This bar joins the two upright hinge sleeves at the front of a folding walking frame and holds them at their spacing. The sleeves are steel, 29 mm in outside diameter. From a datum midway between their axes, the axes lie 239 mm to either side and run apart downwards, each 1.5° from upright; the sleeves are free for the bar from 73 mm above the datum to 50 mm below it. When the frame folds, a 25 mm leg swings in behind the bar, and its front face comes 24 mm ahead of the line between the axes, about 84 mm from the middle. The bar may reach 50 mm ahead of that line. A snagged foot puts 24 Nm into one end, about the sleeve's axis. The frame is used in damp bathrooms, and 50,000 are needed a year.

The folded leg decides the shape: a straight bar would stand in its way. I bow the bar to a radius of 800 mm, which puts its middle 36.5 mm ahead of the sleeve axes. At 84 mm from the middle its rear face is still 24.6 mm ahead, so the leg clears by less than 1 mm and the bow has to be held in the welding jig.

The section is flat oval tube, 40 × 15 mm with a 1 mm wall. Lying thin from front to back, it saves folded depth. The 24 Nm bends it that way: over a section modulus of about 480 mm³ it gives 50 MPa, low for S235 steel. S235 also welds readily to the sleeves.

The tube is rolled, then both ends are notched to the 29 mm sleeves. Welding closes both ends, so a 3 mm hole in the underside vents the hollow. Paint follows welding.

The part in FreeCAD (millimetres):

```python
"""Front bar. The origin lies 189 mm (BAR_AT) above the brief's datum, where the sleeve axes are WIDTH apart; z points up and -y ahead."""

from math import asin, cos, degrees, radians, sin, tan
import FreeCAD as App
import Part
from FreeCAD import Vector

WIDTH = 468
SPLAY = 1.5
SIDES = (-1, 1)
SLEEVE_D = 29
BAR_WALL = 1
BAR_H, BAR_T, BAR_R, BAR_BOW, BAR_AT = 40, 15, 7, 800, 189      # flat oval tube; radius of its bow; depth
VENT_D, VENT_AT = 3, 14                 # hole, and its angle from the middle of the bow
HINGE = {s: App.Placement(Vector(s * WIDTH / 2, 0, 0), App.Rotation(Vector(0, 1, 0), -s * SPLAY)) for s in SIDES}
BOW_HALF = WIDTH / 2 + BAR_AT * tan(radians(SPLAY))
BOW_ANGLE = degrees(asin(BOW_HALF / BAR_BOW))
BOW_CENTRE = Vector(0, BAR_BOW * cos(radians(BOW_ANGLE)), -BAR_AT)
VENT = Vector(
    BAR_BOW * sin(radians(VENT_AT)),
    BOW_CENTRE.y - BAR_BOW * cos(radians(VENT_AT)),
    -BAR_AT - BAR_H / 2,
)


def bow(thickness, height, radius):
    x, z = thickness / 2 - radius, height / 2 - radius
    corners = [(-x, -z), (x, -z), (x, z), (-x, z), (-x, -z)]
    core = Part.makePolygon([BOW_CENTRE + Vector(BAR_BOW + u, 0, v) for u, v in corners])
    section = Part.Face(core).makeOffset2D(radius)
    section.rotate(BOW_CENTRE, Vector(0, 0, 1), -90 - BOW_ANGLE)
    return section.revolve(BOW_CENTRE, Vector(0, 0, 1), 2 * BOW_ANGLE)


bar = bow(BAR_T, BAR_H, BAR_R).cut(
    bow(BAR_T - 2 * BAR_WALL, BAR_H - 2 * BAR_WALL, BAR_R - BAR_WALL)
)
for s in SIDES:
    sleeve = Part.makeCylinder(SLEEVE_D / 2, 2 * BAR_H, Vector(0, 0, -BAR_AT - BAR_H))
    sleeve.Placement = HINGE[s]
    bar = bar.cut(sleeve)
bar = bar.cut(Part.makeCylinder(VENT_D / 2, BAR_T / 2, VENT - Vector(0, 0, BAR_T / 4)))

result = bar
Part.show(result)
```
